A welded stand carries a robot arm. One gusset at each corner of its post braces the post against the floor plate; 400 are needed a year.

Distances are measured outward along the stand's diagonal from its vertical axis, and upward from the floor plate's top.

- The post's rounded corner lies at 168.5 mm. The floor plate's corner ends at 433 mm.
- The top plate's underside is 375.5 mm up, and its corner ends at 209 mm.
- After welding, an M16 hole is drilled and tapped down through the top plate at 183.8 mm. Drill and tap need room below it.
- M24 anchors stand at 346 mm, 47 mm to either side of the diagonal, and need room for washer and spanner.
- The robot tilts the stand's top with up to 2,000 N m in any direction.
- Crews touch the outer edge when they move the stand.

The gusset is a flat shape welded on three sides, so I cut it by laser from 15 mm S235 plate, which welds well to post and plates.

It runs up the post for 352 mm and out along the floor to 412 mm, past the anchors. If one diagonal takes the whole moment, each end carries 2,000 / 0.693 = 2.9 kN, 178 mm from the post. That is 514 N m on a section of 15 × 352 mm, or under 2 MPa. The stress is highest 260 mm from the axis, where the sloping edge leaves a section of 15 × 149 mm: 250 N m there gives 4.5 MPa. That is still little for S235, so strength alone would allow thinner plate. The outer edge slopes down to 20 mm at the tip, where little load is left.

At the top, a notch from 168.5 to 196 mm, 23.5 mm high, leaves the M16 hole open for drill and tap. Beyond it, an 11 mm land meets the top plate. Both rims of the outer edge have 0.5 mm chamfers for the hands.

CAD program (build123d, mm):

```python
"""Gusset, drawn lying flat: X runs outward from the stand's axis, Y upward from the floor plate's top, Z through the thickness."""

import math
from build123d import *

X, Y, Z = Vector(1, 0, 0), Vector(0, 1, 0), Vector(0, 0, 1)
ADD = Mode.ADD
EDGE_BREAK = 0.5  # on cut edges that a hand meets, where the piece is too large to tumble
FLOOR_T = 20
TOP_BLANK = 25
PEDESTAL_HEIGHT = 420
TOP_T = TOP_BLANK - 0.5  # ground flat after welding
POST = 250
POST_R = 20
POST_LENGTH = PEDESTAL_HEIGHT - FLOOR_T - TOP_T
POST_CORNER = (POST / 2 - POST_R) * math.sqrt(2) + POST_R
GUSSET_T = 15
GUSSET = [(POST_CORNER, 0), (412, 0), (410, 20, 15), (242, 165, 40), (207, POST_LENGTH), (196, POST_LENGTH), (196, 352, 4), (POST_CORNER, 352)]


def plane(way, h, point=(0, 0)):
    """The plane at coordinate h that faces along way. Points across X are (y, z), across Y (x, z), across Z (x, y)."""
    u, v = point
    origin = (h, u, v) if way.X else (u, h, v) if way.Y else (u, v, h)
    return Plane(origin, x_dir=Y if way.X else X, z_dir=way)


def across(axis, h):
    return plane(-Y if axis.Y else axis, h)


def outline(points, r=0):
    """A polygon; a third number is that corner's radius."""
    with BuildSketch() as sketch:
        with BuildLine():
            Polyline(*dict.fromkeys(tuple(p[:2]) for p in points), close=True)
        make_face()
        for p in points:
            if radius := p[2] if len(p) > 2 else r:
                fillet(sketch.vertices().sort_by_distance((*p[:2], 0))[0], radius)
    return sketch.sketch


def slab(sketch, axis, a, b, mode=ADD):
    """Extrudes a sketch from a to b along an axis."""
    extrude(across(axis, a) * sketch, abs(b - a), dir=axis * math.copysign(1, b - a), mode=mode)


def on_gusset_back(point):
    """The back is the edge that lies open between floor plate and top plate."""
    return point.X > GUSSET[4][0] and point.Y > 1


with BuildPart() as gusset:
    slab(outline(GUSSET), Z, 0, GUSSET_T)
    chamfer([edge for edge in gusset.edges().filter_by(Plane.XY) if on_gusset_back(edge.center())], EDGE_BREAK)

result = gusset.part
```
